- Right half of the lower jaw of a toy dinosaur, which opens and shuts by 40 degrees at every stride.
- Datum: the hinge axis and the toy's middle plane.
- It gets its motion only from the left half, by a round peg at the chin: 2.0 mm in diameter, 2.8 long, standing across the middle plane, 28.2 mm ahead of the hinge and 4.3 below.
- At the hinge it turns on the hub of a link that rocks on its own. The hub tapers from 7.8 to 7.65 mm and lies 13.7 to 20.7 mm out. A 9.8 mm ring on its outer end keeps the jaw on. The link is fitted after the jaw.
- The gearbox stands 13.5 mm out at the hinge; the link's arm sweeps from 20.7 mm outward.
- It hangs at the front of a toy that tips forward easily, so every gram counts.
- Handled by children. 200,000 a year.

Low weight comes first, so this is an open shell with a 1.2 mm skin, curving from the chin back along the cheek. ABS is tough enough to be pulled about, and the shell is moulded with its parting along the inner rim.

The hub must rock freely inside the hinge, so the eye tapers with it, from about 8.2 to 8.1 mm, and leaves some 0.4 mm of play. The eye is open to the rear by up to 6.4 mm. That is narrower than the hub, so the jaw can't slip off forward. The cheek ends at about 20.4 mm, inside the sweep of the link's arm.

All the drive comes through the chin peg. Its socket has six flats, 1.93 mm across, that grip the 2.0 mm peg, and it is cored deeper beyond. The socket's boss is joined to the walls of the chin, so a twist between the halves goes into the shell. This fills the front 5 mm of the chin, all but the socket: about 0.1 g more than a bare skin, at the worst place for it. Past the socket's end the chin is some 3 mm thick and can sink on the outside, so the gate belongs near it, where it can be packed. A rib, 1.0 mm thick at the skin and 0.9 at the rim, stiffens the side 14 mm ahead of the hinge.

CAD program (CadQuery, mm):

```python
"""Jaw right."""

import math
import cadquery as cq

SKIN = 1.2
LEAN, CORE_LEAN = math.tan(math.radians(1)), math.tan(math.radians(0.6))  # draft on walls, and on bosses, ribs and bores
PEG_PRESS = 0.07
PLAY = 0.2
LEAD_IN = 0.3
PEG_D, PEG_L, SOCKET_D, SOCKET_L = 2.0, 2.8, 4.4, 8.4  # pegs that join two halves
EDGE_R = 0.5
PAD_H = 13.5
JAW_OUTLINE = [(-34, -7.7, 0), (0.2, -6.9, 3.5), (3.8, -2.8, 4), (2.9, 7.7, 1.6), (-5.4, 7.2, 1.2), (-10.8, -2.5, 0.6), (-12.9, -0.6, 0.8), (-34, -1.1, 0)]
JAW_PLAN = [(8, -6, 0), (8, 20.4, 0), (-6, 20.4, 8), (-12.5, 18.2, 10, 0.25), (-28.8, 13.8, 2.6, 0.55), (-31.8, 0, 0), (-31.8, -6, 0)]
JAW_ROWS = [(-8.4, 2.1), (-6, 0.8), (-2, 0.1), (3, 0), (9, 0.1)]  # height, set-back
JAW_RIM = [(10, 16.6), (2, 16.6), (-6, 15.2), (-12.5, 12.4), (-22, 8.4), (-24.6, 6), (-25.2, 0)]
JAW_HUB_D, JAW_BOSS_Z = 7.8, 21.3
CHIN_PEG = (-28.2, -4.3)
CHIN_WEB = 1.8  # the peg's socket is joined to the walls to this far behind its axis
JAW_RIB_X, JAW_RIB_T = -14, 1.1
FORK_MOUTH = 6.4  # the right half is forked round the rocker's hub


def turned(vector, angle):
    c, s = math.cos(math.radians(angle)), math.sin(math.radians(angle))
    return cq.Vector(vector.x * c - vector.y * s, vector.x * s + vector.y * c, 0)


def profile(corners, inset, plane):
    """The wire of an outline, set back by inset, on a plane."""
    rows = [(*c, 0, 0)[:4] for c in corners]
    points = [cq.Vector(x, y, 0) for x, y, _, _ in rows]
    chords = [b - a for a, b in zip(points, points[1:] + points[:1])]
    swings = [math.degrees(2 * math.atan(2 * row[3] / chord.Length)) for row, chord in zip(rows, chords)]
    moved, radii = [], []
    for k, point in enumerate(points):
        before = turned(chords[k - 1].normalized(), 90 + swings[k - 1])
        after = turned(chords[k].normalized(), 90 - swings[k])
        moved.append(point + (before + after) * (inset / (1 + before.dot(after))))
        radii.append(rows[k][2] and max(rows[k][2] - math.copysign(1, before.cross(after).z) * inset, 0.2))
    edges = []
    for a, b, swing in zip(moved, moved[1:] + moved[:1], swings):
        middle = (a + b) * 0.5 + turned(b - a, -90) * (math.tan(math.radians(swing / 2)) / 2)
        edges.append(cq.Edge.makeThreePointArc(a, middle, b) if swing else cq.Edge.makeLine(a, b))
    face = cq.Face.makeFromWires(cq.Wire.assembleEdges(edges))
    for point, radius in zip(moved, radii):
        if radius:
            corner = min(face.Vertices(), key=lambda v: (v.Center() - point).Length)
            face = face.fillet2D(radius, [corner])
    return face.outerWire().moved(cq.Location(plane))


def drafted(corners, start, end, inset=0.0, lean=LEAN):
    """An outline raised from start to end; it narrows toward the end."""
    return cq.Solid.makeLoft(
        [
            profile(corners, inset, cq.Plane.XY((0, 0, start))),
            profile(corners, inset + lean * abs(end - start), cq.Plane.XY((0, 0, end))),
        ],
        True,
    )


def post(place, d, start, end, lean=CORE_LEAN):
    """A round boss or hole of diameter d at start; it narrows toward the end."""
    length = abs(end - start)
    way = cq.Vector(0, 0, math.copysign(1, end - start))
    return cq.Solid.makeCone(d / 2, d / 2 - lean * length, length, cq.Vector(*place, start), way)


def box(x0, x1, y0, y1):
    return [(x0, y0), (x1, y0), (x1, y1), (x0, y1)]


def creases(body, angle):
    """The edges above the parting plane at which two faces meet at more than this angle."""
    found = []
    for edge in body.edges().vals():
        middle = edge.positionAt(0.5)
        normals = [face.normalAt(middle) for face in edge.ancestors(body.val(), "Face").Faces()]
        if middle.z > 1 and math.degrees(normals[0].getAngle(normals[-1])) > angle:
            found.append(edge)
    return found


def socket(place):
    """The hole for a round peg: six flats that grip it, then cored on."""
    return (
        cq.Workplane("XY", origin=(*place, 0))
        .polygon(6, 2 * (PEG_D - PEG_PRESS) / math.sqrt(3))
        .extrude(PEG_L + 0.1)
        .union(post(place, PEG_D - PLAY, PEG_L, SOCKET_L))
        .union(post(place, PEG_D + 0.1 + 2 * LEAD_IN, 0, LEAD_IN + 0.1, 1))
    )


def jaw_body(wall=0.0):
    rows = [profile(JAW_PLAN, back + wall, cq.Plane.XZ((0, height, 0))) for height, back in JAW_ROWS]
    start = -1 if wall else 0
    body = cq.Workplane(obj=cq.Solid.makeLoft(rows)).intersect(
        drafted(JAW_OUTLINE, start, JAW_BOSS_Z + 1, wall - 0.2)
    )
    if not wall:
        body = body.newObject(creases(body, 40)).fillet(EDGE_R)
    return body


bore, chin = JAW_HUB_D + 0.3, JAW_OUTLINE[0][0]
cavity = jaw_body(SKIN)
core = jaw_body(SKIN / 2)  # trims what stands on the inside of the skin

# The room between the two halves of the jaw
mouth = (
    cq.Workplane("XZ")
    .polyline([*JAW_RIM, (JAW_RIM[-1][0], -9), (JAW_RIM[0][0], -9)])
    .close()
    .extrude(12, both=True)
)

hinge_wall = post((0, 0), bore + 2.2, JAW_BOSS_Z, PAD_H)  # wall round the hinge
rib = drafted(
    box(JAW_RIB_X - JAW_RIB_T / 2, JAW_RIB_X + JAW_RIB_T / 2, CHIN_PEG[1] - 6, CHIN_PEG[1] + 6),
    JAW_BOSS_Z,
    JAW_RIM[4][1],
    lean=CORE_LEAN,
)
chin_post = post(CHIN_PEG, SOCKET_D + 0.3, 16, 0)
chin_web = drafted(box(chin, CHIN_PEG[0] + CHIN_WEB, -12, 12), 16, 0, lean=CORE_LEAN)
fork = drafted(box(0, 8, -FORK_MOUTH / 2, FORK_MOUTH / 2), JAW_BOSS_Z, PAD_H)

jaw = (
    jaw_body()
    .cut(cavity)
    .union(core.intersect(hinge_wall))
    .union(core.intersect(rib))
    .cut(mouth)
    .union(core.intersect(chin_post))
    .union(core.intersect(chin_web))
    .cut(socket(CHIN_PEG).intersect(cavity))
    .cut(cq.Workplane(obj=post((0, 0), bore + 0.15, JAW_BOSS_Z, PAD_H)))
    .cut(cq.Workplane(obj=fork))
)

result = jaw.mirror("XY")
```
